A gas filling valve sits in a narrow pocket in the side of a round camera head. Grit packs into the pocket, and the edge catches on things. Design a removable cap for it, 150 a year.

Take the head's axis as datum, with x across, y outward and z along it.
- Head: 105 mm in diameter.
- Pocket: 6.4 mm wide, centred at x 33.6; 16 mm long, centred at z -64; corners rounded to 2.1 mm; flat floor at y 32.
- Valve: at z -60 on the floor, head 5.8 mm across and 2.5 high.
- Fixing: an M2 × 6 socket screw, with 3.7 mm of thread in the floor at z -66.5.

There is no load beyond rubbing along pipe walls. The cap doesn't have to seal, since the valve does that.

The cap fills the pocket and continues the head's round, so its top is a slanted piece of a 105 mm cylinder. Milling that on something 15 mm long means awkward clamping; printed in PA12 powder it costs nothing extra, and nylon stands the wet and the rubbing.

It is 0.3 mm smaller than the pocket all round, 5.8 × 15.4 mm, so it drops in even with some grit left. Underneath, a recess 3 mm high clears the valve's 2.5 mm head.

The other end stands on the pocket's floor and takes the screw. The screw's head sinks into a 4.2 mm hole and bears on 3 mm of nylon, which leaves 3 mm of the M2 × 6 in the thread. The walls beside that hole are 0.8 mm, enough for a cap that carries nothing.

The model, in build123d:

```python
"""Valve cap."""

from build123d import *

CLEAR = {2: 2.4, 2.5: 2.9, 3: 3.4, 4: 4.5, 5: 5.5, 6: 6.6, 8: 9}
HEAD_R = 52.5
VALVE_AT, VALVE_POCKET, VALVE_FLOOR, VALVE_ROOM, FILL_Z, VALVE_SCREW_Z = (33.6, -64), (6.4, 16), 32, 3, -60, -66.5
DOWN = (Align.CENTER, Align.CENTER, Align.MAX)


def facing(way, points):
    """Places at the points, each with its z along the way."""
    return [Plane(p, z_dir=way).location for p in points]


def hole(places, d, depth, lead=0):
    """Holes that go down from each place, with a 90 degree lead-in."""
    with Locations(*places):
        Cylinder(d / 2, depth, align=DOWN, mode=Mode.SUBTRACT)
        if lead:
            Cone(d / 2, d / 2 + lead, lead, align=DOWN, mode=Mode.SUBTRACT)


def outline(points):
    """A flat face through the points; a third number rounds that corner."""
    with BuildSketch(mode=Mode.PRIVATE) as s:
        with BuildLine():
            Polyline(*[p[:2] for p in points], close=True)
        make_face()
        for p in points:
            if len(p) > 2:
                fillet(s.vertices().sort_by_distance((p[0], p[1], 0))[0], p[2])
    return s.sketch


def oblong(x0, x1, y0, y1, r):
    return outline([(x0, y0, r), (x1, y0, r), (x1, y1, r), (x0, y1, r)])


def prism(face, plane, start, end, mode=Mode.ADD):
    """Extrudes a face that is drawn on the plane, between two heights above it."""
    extrude(plane.offset(start) * face, end - start, dir=plane.z_dir, mode=mode)


def valve_pocket(less=0.0):
    (x, z), (w, h) = VALVE_AT, VALVE_POCKET
    return oblong(x - w / 2 + less, x + w / 2 - less, z - h / 2 + less, z + h / 2 - less, 2.1 - less)


with BuildPart() as p:
    prism(valve_pocket(0.3), Plane.XZ, -HEAD_R, -VALVE_FLOOR)
    Cylinder(HEAD_R, 4 * HEAD_R, mode=Mode.INTERSECT)
    prism(oblong(0, HEAD_R, FILL_Z - 3.3, 0, 1), Plane.XZ, -VALVE_FLOOR - VALVE_ROOM, -VALVE_FLOOR, Mode.SUBTRACT)
    seat = facing((0, 1, 0), [(VALVE_AT[0], HEAD_R, VALVE_SCREW_Z)])
    hole(seat, CLEAR[2], HEAD_R - VALVE_FLOOR)
    hole(seat, 4.2, HEAD_R - VALVE_FLOOR - VALVE_ROOM)

result = p.part
```
